- Carries a robot's control units above its battery.
- Datum: x behind the axle, y from the centre line, z above the floor; mm.
- Fixing: side rails with outer faces at y = ±272, z 240 to 260, ending at x = 315; tapping screws at x = 280 and 305, z = 250. Side trays end at x = 266.
- On top: controller at (330, -35), 38 high, M4 122 apart; router (340, -140), M4 112 apart; board (340, 95), M3 on 120 × 90.
- Hung below, beside the battery: fuse box (350, -195), M4 92 apart; brake release (380, 195), M4 82 apart. All screw pairs lie along x.
- Below: battery top at z = 205, to be held down through foam.
- Above: a gutter at z = 260, radius 322 to 354.
- Cover's rear corners: inside radius 185 about (275, ±151).
- About 1.6 kg of units; leads need tying, and one a clip with an M4 at (258, 86). 300 a year.

Height decides this part. The controller is 38 mm tall and passes under the gutter at 260, while the battery ends at 205. With the shelf's top at 219 the controller clears the gutter by 3 mm, and 10 mm remains below for the foam.

That puts the shelf under the rails, so it hangs from them: one 4 mm sheet with a tab bent up at each side against the rail's outer face. The tabs run from x = 270 to 315, between the tray and the rail's end, and take two screws each. The sheet reaches on to x = 430, so its rear overhangs by 115 mm; the units are light enough for that.

At that length a square corner would strike the cover, so the rear corners are cut off at 45 degrees by 30 mm. Laser-cut 5052 bends cleanly and takes M4 and M3 threads directly. Pairs of slots along the front and rear edges hold the cable ties.

CAD program (CadQuery, mm):

```python
"""Shelf."""

import cadquery as cq

TUBE = 20
FRAME_Y = 262
FRAME_TOP = 260
TRAY_T = 4
TRAY_R = 5
TRAY_Y = FRAME_Y + TUBE / 2
ZERO_CLIP = (258, 76)
TIE_SLOT = (10, 4)
SHELF_X, SHELF_LEG, SHELF_L, SHELF_Z, SHELF_SCREW_X, SHELF_TIE_Y = 250, (270, 315), 180, 219, (280, 305), (65, 135, 225)
EAR = 12
RELAY_PLUGS = ("right coil", "front edge", "front stop", "scanner", "right drives", "rear edge", "release", "left drives", "left coil", "rear stop", "supply")
CONTROLLER_PLUGS = ("battery", "router", "bus", "down", "up", "supply", "display", "depth", "scanner")
UNITS = {
    "Servo drive": (120, 84, 34, {"power a": (-38, -26, 22, 24, 180), "power b": (38, -26, 22, 24, 0), "stop a": (-46, 4, 12, 20, 180), "stop b": (46, 4, 12, 20, 0),
                                  "bus a": (-46, 26, 12, 20, 180), "bus b": (46, 26, 12, 20, 0), "motor": (-12, 20, 20, 42, 270), "encoder": (13, 20, 14, 22, 270)}),
    "Contactor": (50, 76, 34, {"a": (-12, -26, 22, 24, 180), "b": (12, -26, 22, 24, 0), "coil": (0, -6, 10, 20)}),
    "Safety relay": (80, 84, 34, {what: (27 - 18 * (k % 4), 18 * (k // 4) - 6, 11, 20) for k, what in enumerate(RELAY_PLUGS)}),
    "Converter": (80, 84, 34, {"in": (20, 0, 14, 22), "out": (20, 22, 14, 22)}),
    "Controller": (110, 140, 38, {what: (-42, 15 * k - 60, 12, 19, 180) for k, what in enumerate(CONTROLLER_PLUGS)}),
    "Router": (100, 56, 26, {"net": (38, 0, 12, 19, 0)}),
    "Fuse box": (80, 56, 34, {"in": (20, 0, 22, 24, 0), "left": (-22, 14, 20, 23, 180), "right": (-22, -14, 20, 23, 180), "aux": (2, 19, 12, 20, 90)}),
    "Brake release": (70, 60, 44, {"out": (-20, 0, 12, 20, 180)}),
    "Speaker": (44, 44, 18, {"in": (14, 14, 8, 12, 0)}),
}
SHELF_UNITS, HANGING_UNITS = {"Controller-1": (330, -35), "Router-1": (340, -140)}, {"Fuse box-1": (350, -195), "Brake release-1": (380, 195)}
BOARD_AT = (340, 95)
BOARD_L = 130
BOARD_W = 100
BOARD_INSET = 5


def grid_of(x, y, about=(0, 0)):
    return [(about[0] + i * x, about[1] + j * y) for i in (-1, 1) for j in (-1, 1)]


def drill(points, d, plane="XY"):
    """Holes right through."""
    return cq.Workplane(plane).pushPoints(points).circle(d / 2).extrude(2 * FRAME_Y, both=True)


def tie_slots(points):
    """A pair of slots for a cable tie at each point; the cables run along y."""
    pairs = [(x + s * 1.5 * TIE_SLOT[1], y) for x, y in points for s in (-1, 1)]
    return cq.Workplane("XY").pushPoints(pairs).slot2D(*TIE_SLOT, 90).extrude(SHELF_Z)


def ears(name, at):
    """The two screws of a unit that stands there."""
    return [(at[0] + s * (UNITS[name][0] + EAR) / 2, at[1]) for s in (-1, 1)]


CLIP_SCREW = {d: d / 2 + 8 for d in (4, 6, 8, 10)}  # from a cable's axis to the screw of its P-clip
SHELF_CLIP_SCREWS = [(ZERO_CLIP[0], ZERO_CLIP[1] + CLIP_SCREW[4])]
SHELF_UNIT_SCREWS, HANGING_SCREWS = ([p for copy, at in units.items() for p in ears(copy.rpartition("-")[0], at)] for units in (SHELF_UNITS, HANGING_UNITS))
STANDOFFS = grid_of(BOARD_L / 2 - BOARD_INSET, BOARD_W / 2 - BOARD_INSET, BOARD_AT)

y = TRAY_Y + TRAY_T / 2
front, rear = SHELF_LEG
half = [(SHELF_X, y - 14), (front, y - 14), (front, y + 5), (rear, y + 5), (rear, y - 14), (SHELF_X + SHELF_L - 30, y - 14), (SHELF_X + SHELF_L, y - 44)]
outline = cq.Workplane("XY").polyline([(a, -b) for a, b in half] + half[::-1]).close().extrude(FRAME_TOP)

inside = (
    cq.Workplane("XY", origin=(SHELF_X, 0, SHELF_Z))
    .box(SHELF_L, 2 * TRAY_Y, FRAME_TOP - SHELF_Z, centered=(False, True, False))
    .edges("|X and <Z")
    .fillet(TRAY_R)
)
shelf = (
    cq.Workplane("XY", origin=(SHELF_X, 0, SHELF_Z - TRAY_T))
    .box(SHELF_L, 2 * (TRAY_Y + TRAY_T), FRAME_TOP - SHELF_Z + TRAY_T, centered=(False, True, False))
    .edges("|X and <Z")
    .fillet(TRAY_R + TRAY_T)
    .cut(inside)
    .intersect(outline)
    .cut(tie_slots([(x, s * y) for x in (SHELF_X + 13, SHELF_X + SHELF_L - 13) for s in (-1, 1) for y in SHELF_TIE_Y]))
    .cut(drill(SHELF_UNIT_SCREWS + HANGING_SCREWS + SHELF_CLIP_SCREWS, 4))
    .cut(drill(STANDOFFS, 3))
    .cut(drill([(x, FRAME_TOP - TUBE / 2) for x in SHELF_SCREW_X], 5.3, "XZ"))
)

result = shelf
```
